- Job: hold the two flat plates of a drone's hub apart and tie them together.
- The plates' facing sides are 36 mm apart. Both have a 3.4 mm hole on the post's axis, for M3 screws from outside.
- The screws reach 5 mm past the lower plate's inner face and up to 6 mm past the upper one's.
- Load: 80 N along the axis, either way, when the aircraft lands on one side.
- Cables and plugs share the space between the plates, so keep it slim.
- Outdoors, dry, with vibration from the rotors.
- 400 a year.

The distance and the screws are given, so only the body is free. A plain round post, 6 mm across and 36 mm long, leaves 1.5 mm of metal outside an M3 thread. The ring around the thread has 21 mm², so 80 N gives about 4 MPa. The thread sets the diameter, not the load.

I turn it from 6061 bar in two chuckings, since both ends need a square face and a thread. The faces set the plates' spacing. The blind threads are 7 and 8 mm deep, more than the 5 and 6 mm that the screws use, so no screw bottoms before it clamps. About half the length stays solid between the holes. A 0.3 mm chamfer takes the burr off each rim, so that it can't hold the post off the plate. Anodising protects it outdoors.

The model, in CadQuery:

```python
"""Hub post."""

import cadquery as cq

PITCH = {1.6: 0.35, 2: 0.4, 2.5: 0.45, 3: 0.5, 4: 0.7, 5: 0.8, 6: 1, 8: 1.25}
TAP_DEPTH = 7  # blind M3 threads
CHAMFER = 0.3
HUB_GAP = 36
POST_D = 6


def drill(body, plane, d, depth):
    thread = cq.Workplane(plane).circle(d / 2).extrude(depth)
    core = cq.Workplane(plane).circle((d - PITCH[d]) / 2).extrude(depth + 3 * PITCH[d])
    return body.cut(thread).cut(core)


length = HUB_GAP

post = (
    cq.Workplane("XY")
    .circle(POST_D / 2)
    .extrude(length)
    .edges("%CIRCLE")
    .chamfer(CHAMFER)
)
post = drill(post, cq.Plane((0, 0, 0), (1, 0, 0), (0, 0, 1)), 3, TAP_DEPTH)
post = drill(post, cq.Plane((0, 0, length), (1, 0, 0), (0, 0, -1)), 3, TAP_DEPTH + 1)

result = post
```
